Design the grip that turns an ordinary socket-head screw into a thumb screw. The screw holds a gearmotor on its mounting plate, and users undo it in the field with bare fingers.

- Screw: M4 × 45, knurled head 6.85 to 7 across and 4 high. It stays in the grip for good.
- Datum: top of the gearbox, which is 16 thick. The plate below is threaded through and 9.5 thick.
- The screw needs at least 6 mm of thread and must not come out under the plate.
- The hole is 4.5 and 5 mm from the gearbox's two edges; the grip's foot must not overhang them.
- Fingers need about 15 mm of free height under the gripping part.
- Hand torque: 0.3 N m. Quantity: 100 a year.

The screw's length fixes the main height. With 16 mm of gearbox and 7 mm in the plate, its head must sit 45 - 23 = 22 mm above the gearbox. That leaves 2.5 mm before the tip would show below.

I turn the knob from acetal, which is kind to fingers and to the painted gearbox. The stem is 8 across, so its 4 mm radius stays inside both edges. The gripping head is 15 across and 9 high, starts 19 mm up, and has 1 mm chamfers.

The screw's head is pressed into a seat bored 6.8 and 6 deep. With the bore held to H8, at least 0.028 mm of interference is left for the knurl to bite and carry the torque. Tightened to 0.3 N m, the screw pulls with about 0.3 / (0.2 × 0.004) = 375 N. Over the 20 mm² ring under its head this is 18 MPa, which acetal bears.

The part in CadQuery (millimetres):

```python
"""Thumb knob."""

import cadquery as cq

CLEAR = {3: 3.4, 4: 4.5, 5: 5.5, 6: 6.6}  # clearance holes for metric screws
KNOB_D, KNOB_HEAD, KNOB_STEM_D, KNOB_H, KNOB_SEAT, KNOB_EDGE = 15, 9, 8, 28, 22, 1

KNOB_GRIP_D = 6.8  # bored; grips the knurled head of an ISO 4762 M4 screw, bought 6.85 across or more

head = (
    cq.Workplane("XY", origin=(0, 0, KNOB_H - KNOB_HEAD))
    .circle(KNOB_D / 2)
    .extrude(KNOB_HEAD)
    .edges("%CIRCLE")
    .chamfer(KNOB_EDGE)
)

knob = (
    cq.Workplane("XY")
    .circle(KNOB_STEM_D / 2)
    .extrude(KNOB_H - KNOB_HEAD)
    .union(head)
    .faces(">Z")
    .workplane()
    .cboreHole(CLEAR[4], KNOB_GRIP_D, KNOB_H - KNOB_SEAT)
    .faces(">Z")
    .edges(cq.selectors.RadiusNthSelector(0))
    .chamfer(0.5)
)

result = knob
```
